Letters are laid on this platform, at the top of a pendulum scale.

1. Carries letters up to 230 x 165 mm and 100 g. At least 60 mm across, and within a depth of 80 mm.
2. Sits on a hub flange 10 mm across, with a 3 mm spigot through its centre.
3. A washer 9 mm across lies on top; washer and riveted spigot stand 1.3 mm above the sheet, and letters must clear them.
4. Nothing may hang more than 2 mm below the seat, since the pan sinks close over the column.
5. Its weight is dead load on fine pivots: aim for 15 g or less.
6. No sharp edge for fingers or paper.
7. Someone may press 50 N on its middle, or 15 N on the rim.
8. 20,000 a year, in a dry office.

Weight decides the material. A 70 mm disc of 1 mm 5052-H32 aluminium weighs about 11 g; the same in steel would be about 33 g.

The middle is flat for about 12.5 mm, which gives flange and washer a true seat round a 3.2 mm hole. From there the sheet rises 1.8 mm in a shallow dish to a land near the rim. Letters lie on the land, 0.5 mm above the riveted spigot.

The rim turns down with a 2.2 mm outside radius, so fingers and paper meet a round edge and the cut edge points at the desk. It also stiffens the sheet. It is 3.2 mm deep in all and hangs only 0.4 mm below the seat.

The disc is pierced and blanked, then dished and rimmed in a press, trimmed and painted. The thumb's 50 N goes straight into the flange. The 15 N on the rim bends the sheet round the flange and is to be tested.

The model, in FreeCAD:

```python
"""Pan."""

import math

import FreeCAD as App
import Part
from FreeCAD import Vector

SPIGOT_HOLE = 3.2
PAN_D = 70
PAN_RIM = 3.2
PAN_T = 1
PAN_R = 2.2
PAN_DISH, PAN_FLAT_D, DISH_R = 1.8, 14, 20


def turned(*corners):
    """A solid round z from its half section; a corner is (r, z) or (r, z, radius), the last one sharp."""
    points = [Vector(c[0], 0, c[1]) for c in corners]
    edges = []
    last = points[-1]
    for i, corner in enumerate(corners):
        point = start = end = points[i]
        if len(corner) == 3:
            radius = corner[2]
            back = (points[i - 1] - point).normalize()
            ahead = (points[(i + 1) % len(points)] - point).normalize()
            half_angle = back.getAngle(ahead) / 2
            length = radius / math.tan(half_angle)
            start, end = point + back * length, point + ahead * length
            middle = point + (back + ahead).normalize() * (radius / math.sin(half_angle) - radius)
        edges.append(Part.LineSegment(last, start).toShape())
        if len(corner) == 3:
            edges.append(Part.Arc(start, middle, end).toShape())
        last = end
    return Part.Face(Part.Wire(edges)).revolve(Vector(0, 0, 0), Vector(0, 0, 1), 360)


def pan_face(inset):
    """Corners of the pan's top (inset 0) or underside (inset PAN_T): flat middle, shallow dish, land and turned-down rim."""
    r, top = PAN_D / 2 - inset, PAN_T + PAN_DISH - inset
    return [
        (PAN_FLAT_D / 2, PAN_T - inset, DISH_R + inset),
        (PAN_D / 2 - 1.5 * PAN_R, top, DISH_R - inset),
        (r, top, PAN_R - inset),
        (r, PAN_T + PAN_DISH - PAN_RIM),
    ]


result = turned((SPIGOT_HOLE / 2, PAN_T), *pan_face(0), *pan_face(PAN_T)[::-1], (SPIGOT_HOLE / 2, 0))
Part.show(result)
```
